Four of these stand under each toy drone, 400,000 a year, and each one also keeps a motor in place. With the motor's axis and the floor as datum, the motor is 7 mm across and its lower end is 6 mm up. Two leads of 0.8 mm come out of that end and must leave toward the middle of the craft. The motor's upper end sits in a cup 8.8 mm across, whose rim is 17 mm up. The cup has two barbs on opposite sides, at right angles to the leads' way out; they are 2 mm wide, reach 5.4 mm from the axis and have catching edges 19 mm up. The part hangs in a propeller's downwash, so it should be slim. Landings push it upward with up to about 10 N. It has to come off again for a motor change.

I make it a slim cap with two loops, in injection moulded PP, because the loops must spring over the barbs and come off again without cracking.

The cap's wall is 0.75 mm. Its 6.94 mm bore, with a short lead-in, takes the lowest 3.5 mm of the 7 mm motor, which rests on a ledge 6 mm up, so landing loads go straight into the can. The underside tapers to a small flat. Below the ledge is a hollow where the leads turn, and they leave by a slit 1.9 mm wide at its foot, just over two leads side by side.

The loops are 1 mm thick and 5.2 mm wide. They stand 4.65 mm from the axis, so each bends out 5.4 − 4.65 = 0.75 mm over a length of 9.6 mm: a strain of 1.5 × 1 × 0.75 / 9.6² = 1.2%, easy for PP. Their eyes leave 0.15 mm of play at the barbs.

Slit and eyes lean 3°, so the mould halves form them by shutting on each other, without slides.

CAD program (FreeCAD, mm):

```python
"""Foot."""

import math
import FreeCAD as App
import Part
from FreeCAD import Vector

PP_WALL = 0.75
PIN_DRAFT = 0.6
SHUT_OFF = 3  # the lean of edges where a mould's halves shut on each other
GAP = 0.15  # between mouldings that slip together
MOTOR_D = 7
MOTOR_L = 20
PRESS = 0.06
FRAME_Z = 27
FOOT_Z = 9.5
FOOT_SLIT = 1.9
FOOT_SLIT_Z = 2.8
LOOP_Y, LOOP_W, LOOP_T, LOOP_BAR = 4.65, 5.2, 1, 1.5  # each foot hangs by two loops on the barbs of its cup
BARB_W = 2
BARB_Z = 19
MOTOR_Z = FRAME_Z - 1


def rise(run, angle):
    return run * math.tan(math.radians(angle))


def drafted(width, length, root, tip, x_angle, y_angle, at=(0, 0)):
    """A block with its full width and length at height root, narrowing toward height tip."""
    height = abs(tip - root)
    x, y = width / 2, length / 2
    x2, y2 = x - rise(height, x_angle), y - rise(height, y_angle)
    # a wedge narrows along its y, which is turned to point from root to tip
    block = Part.makeWedge(-x, 0, -y, -y2, -x2, x, height, y, y2, x2)
    block.rotate(Vector(0, 0, 0), Vector(1, 0, 0), 90 if tip > root else -90)
    block.translate(Vector(at[0], at[1], root))
    return block


def spun(points):
    """A body revolved about z from its (radius, height) corners."""
    corners = [Vector(r, 0, z) for r, z in points]
    profile = Part.Face(Part.makePolygon(corners + corners[:1]))
    return profile.revolve(Vector(0, 0, 0), Vector(0, 0, 1), 360)


def loop_eye(side):
    """A loop's eye, which narrows up to the barb, and the way to it through the loop's root."""
    top, low = BARB_Z + GAP, FOOT_SLIT_Z + 1
    lean = rise(top - FOOT_Z, SHUT_OFF)
    root_lean = lean + rise(FOOT_Z - low, PIN_DRAFT)
    at = (0, side * (LOOP_Y + LOOP_T / 2 + 0.08))
    eye = drafted(BARB_W + 2 * (GAP + lean), LOOP_T + 2 * lean, FOOT_Z, top, SHUT_OFF, SHUT_OFF, at)
    way = drafted(BARB_W + 2 * (GAP + root_lean), LOOP_T + 2 * root_lean, low, FOOT_Z, PIN_DRAFT, PIN_DRAFT, at)
    return eye.fuse(way)


def foot_slit():
    mouth = FOOT_SLIT + 2 * rise(FOOT_Z - FOOT_SLIT_Z, SHUT_OFF)
    return drafted(MOTOR_D, mouth, FOOT_Z, FOOT_SLIT_Z, SHUT_OFF, SHUT_OFF, at=(-MOTOR_D / 2, 0))


def make_foot():
    """A slit cap that carries the motor's lower end; the leads leave by the slit, toward -x."""
    bore, base, face = (MOTOR_D - PRESS) / 2, MOTOR_Z - MOTOR_L, LOOP_Y + LOOP_T
    out, top = bore + PP_WALL, BARB_Z + GAP + LOOP_BAR

    points = ((bore - 0.4, base), (face, FOOT_Z - 1), (face, FOOT_Z), (bore - 0.4, FOOT_Z))
    corners = [Vector(-LOOP_W / 2, y, z) for y, z in points]
    bracket = Part.Face(Part.makePolygon(corners + corners[:1])).extrude(Vector(LOOP_W, 0, 0))
    loop = drafted(LOOP_W, LOOP_T, FOOT_Z, top, SHUT_OFF, PIN_DRAFT, at=(0, LOOP_Y + LOOP_T / 2))
    loop = bracket.fuse(loop).removeSplitter().cut(loop_eye(1))
    other_loop = loop.mirror(Vector(0, 0, 0), Vector(0, 1, 0))

    cap = spun(((0, 0), (1.5, 0), (2.2, 0.6), (out, base - 1), (out + rise(FOOT_Z - base + 1, PIN_DRAFT), FOOT_Z), (0, FOOT_Z)))
    hollow = spun(((0, FOOT_Z), (bore + 0.2, FOOT_Z), (bore, FOOT_Z - 0.6), (bore, base), (bore - 0.6, base), (bore - 0.6, base - 1.5), (1.4, 1), (0, 1)))
    foot = cap.fuse([loop, other_loop]).removeSplitter()
    return foot.cut(hollow).cut(foot_slit()).removeSplitter()


result = make_foot()
Part.show(result)
```
